Carries the moving end of a cable chain on the side of a table's upper axis.

- Datum: the upper body's side wall is x = 0, its underside z = 0, the chain's centre line y = 0. The bracket stands out toward -x.
- The wall is flat up to z = 51 and can take M4 threads along a line at z = 30.
- The chain's end link sits on a level face at z = 5.1. It has two ears for M3 at x = -60, y = ±22, and its cable tongue ends at x = -43.
- A switch cable comes from beneath the body and must rise to the tongue. Its socket, 19 mm across, is already fitted.
- Load: the chain's pull is slight, but a hand may press 50 N on the end link, up to 83 mm from the wall, while cables are laid.
- The bracket travels 500 mm with the axis. 200 a year.

A level face beside an upright wall calls for an angle: one piece of 2.66 mm S235 sheet, laser-cut, bent once and zinc plated. At this volume it needs no tooling.

The shelf is 68 mm long and 74 mm wide, enough for the chain's ears on two clinched M3 studs. The other leg is 34 mm high and takes two M4 screws, 36 mm apart, on the wall's thread line.

The switch cable has to pass between the tongue and the wall, right where the bend is. A window 28 mm wide is therefore cut across the bend, 36 mm into the shelf and 16 mm up the leg, and the socket goes through it.

That leaves two strips of 23 mm at the bend. Under 50 N at 83 mm they see 4,150 N·mm / 54 mm³ = 77 MPa, well below the steel's 235 MPa yield.

The part in CadQuery (millimetres):

```python
"""Chain bracket. A shelf for the chain's moving end, on the upper body's side wall; the switch cable and its socket come up through the window.

x = 0 is the wall and y = 0 the chain's centre line, but z = 0 is the shelf's underside, 2.44 mm above the body's underside."""

import math
import cadquery as cq

MODULE_W = 150
SIDE = MODULE_W / 2
CLEAR = {3: 3.4, 4: 4.5, 5: 5.5, 6: 6.6}
RAIL_Z = 34
BLOCK_H = 24
BLOCK_TOP = RAIL_Z + BLOCK_H
COVER_Z = 82
RUNNING_GAP = 1.5  # to wall and cover
WING_H = COVER_Z + RUNNING_GAP - BLOCK_TOP
ADAPTER_T = 10
ADAPTER_Z = BLOCK_TOP + WING_H
MODULE_H = ADAPTER_Z + ADAPTER_T
SHEET, SHEET_R = 1.52, 2  # 16 gauge steel
LINK_PITCH = 30
LINK_H = 15
LINK_BEND = 36
LOWER_LINKS, BENT_LINKS, UPPER_LINKS = 5, 5, 6
CHAIN_X, CHAIN_Y, CHAIN_Z = -180, 130, SHEET + LINK_H / 2  # pivot of the fixed end
EAR_X = 15
EAR_Y = 22
BRACKET_SCREW_Z = 30
BRACKET_T, BRACKET_R = 2.66, 2.5  # 12 gauge steel
SHELF_W, SHELF_L, BRACKET_H, BRACKET_HOLES, WINDOW_W, WINDOW_H, WINDOW_IN = 74, 68, 34, 36, 28, 16, 36
STUD_HOLE = 3


def chain_headings(rolled=0):
    """Each link's angle from the lower run, when so many links have rolled from the lower run to the upper."""
    return [0] * (LOWER_LINKS - rolled) + [LINK_BEND * (k + 0.5) for k in range(BENT_LINKS)] + [180] * (UPPER_LINKS + rolled)


PIVOTS = [cq.Vector(CHAIN_X, CHAIN_Y, CHAIN_Z)]
for heading in chain_headings():
    a = math.radians(heading)
    PIVOTS.append(PIVOTS[-1] + cq.Vector(-LINK_PITCH * math.cos(a), 0, LINK_PITCH * math.sin(a)))
SHELF_Z = PIVOTS[-1].z - LINK_H / 2 - BRACKET_T  # underside of the chain bracket, above the table's base
SHELF_STUDS = [(PIVOTS[-1].x + EAR_X + SIDE, s * EAR_Y) for s in (-1, 1)]
BRACKET_HOLE_Z = MODULE_H + BRACKET_SCREW_Z - SHELF_Z


# Bent sheet with its outer corner at the origin
bracket = (
    cq.Workplane("XZ")
    .polyline([
        (0, 0),
        (-SHELF_L, 0),
        (-SHELF_L, BRACKET_T),
        (-BRACKET_T, BRACKET_T),
        (-BRACKET_T, BRACKET_H),
        (0, BRACKET_H),
    ])
    .close()
    .extrude(SHELF_W / 2, both=True)
    .edges(cq.selectors.NearestToPointSelector((0, 0, 0)))
    .fillet(BRACKET_R + BRACKET_T)
    .edges(cq.selectors.NearestToPointSelector((-BRACKET_T, 0, BRACKET_T)))
    .fillet(BRACKET_R)
    .edges("(|X and >Z) or (|Z and <X)")
    .fillet(SHEET_R)
)

window = cq.Workplane("XY").box(2 * WINDOW_IN, WINDOW_W, WINDOW_H, centered=(True, True, False))
screw_holes = (
    cq.Workplane("YZ")
    .pushPoints([(s * BRACKET_HOLES / 2, BRACKET_HOLE_Z) for s in (-1, 1)])
    .circle(CLEAR[4] / 2)
    .extrude(-BRACKET_T)
)
stud_holes = cq.Workplane("XY").pushPoints(SHELF_STUDS).circle(STUD_HOLE / 2).extrude(BRACKET_T)

result = bracket.cut(window).cut(screw_holes).cut(stud_holes)
```
